When power fails, a pin must catch the motor shaft of a robot joint. It catches this wheel, which then slips on the shaft at 4 N m and so spares the gear.

The shaft is 30 mm across and turns at up to 2020 rpm. A friction ring, 52 to 60 mm across, turns with it under the wheel, and spring washers of 42 mm outside press from above with 285 N. The pin stands 39 mm from the axis. Its head is 12 mm across and 2 mm thick. Released, the head's top lies 0.5 mm below the wheel; it then rises 2.5 mm, and needs 2.3 ms to pass through a wheel up to 1.2 mm thick. A 2.5 mm rod stands above the pin, on the same axis, and crosses the wheel's level.

Make the blow light. Yearly: 10,000.

The pin needs time to come up between two teeth. With four teeth, 10 mm wide, the free arc at the pin's 39 mm radius is 61.3 − 10 − 12 = 39.3 mm. At 2020 rpm that passes in 4.8 ms, about twice the 2.3 ms needed. Six teeth would leave 2.3 ms, without any margin, and the pin could be struck half up in gap after gap. With four, it can still be struck half up if it reaches the wheel late in a gap. Should the tooth then slip off it, the next gap gives it time.

The teeth end at 37 mm radius, 0.75 mm inside the rod. Their root circle is 32 mm, which clears the pin's head by 1 mm and covers the friction ring. The head's centre lies 2 mm beyond them, so their corners strike it 31° off the direction of turning, and press it outward with 0.6 of the turning force. The pin slides in a hardened bush, which bears this.

Only the wheel's own mass strikes, as the shaft slips on. At 1.2 mm thick that is about 25 g. The steady load is small: the slanted push has a lever of 33.3 mm, and 4 N m at 33.3 mm is 120 N. The blows call for a hard edge, so I stamp it from C45 and harden it. The 30.2 mm bore turns freely on the shaft.

The part in CadQuery (millimetres):

```python
"""Size 4 star wheel. Its square teeth pass just inside the rod above the pin, and catch the pin's head with their corners."""

import cadquery as cq

BRAKE_ANGLE = 90
PIN_HEAD = 12
WHEEL = 1.2
WHEEL_TEETH = 4
WHEEL_TOOTH = 10
PLUNGER_ROD_R = 1.25

shaft_r = 15
ring_r = 30
pin_r = ring_r + PIN_HEAD / 2 + 3

tip, root = pin_r - PLUNGER_ROD_R - 0.75, pin_r - PIN_HEAD / 2 - 1
wheel = (
    cq.Workplane("XY")
    .circle(root)
    .extrude(WHEEL)
    .polarArray(root, BRAKE_ANGLE + 180 / WHEEL_TEETH, 360, WHEEL_TEETH)
    .rect(PIN_HEAD, WHEEL_TOOTH)
    .extrude(WHEEL)
    .intersect(cq.Workplane("XY").circle(tip).extrude(WHEEL))
)
wheel = wheel.edges("|Z").filter(lambda e: abs(e.Center().y) > 1).fillet(1.2)
wheel = wheel.cut(cq.Workplane("XY").circle(shaft_r + 0.1).extrude(WHEEL))

result = wheel
```
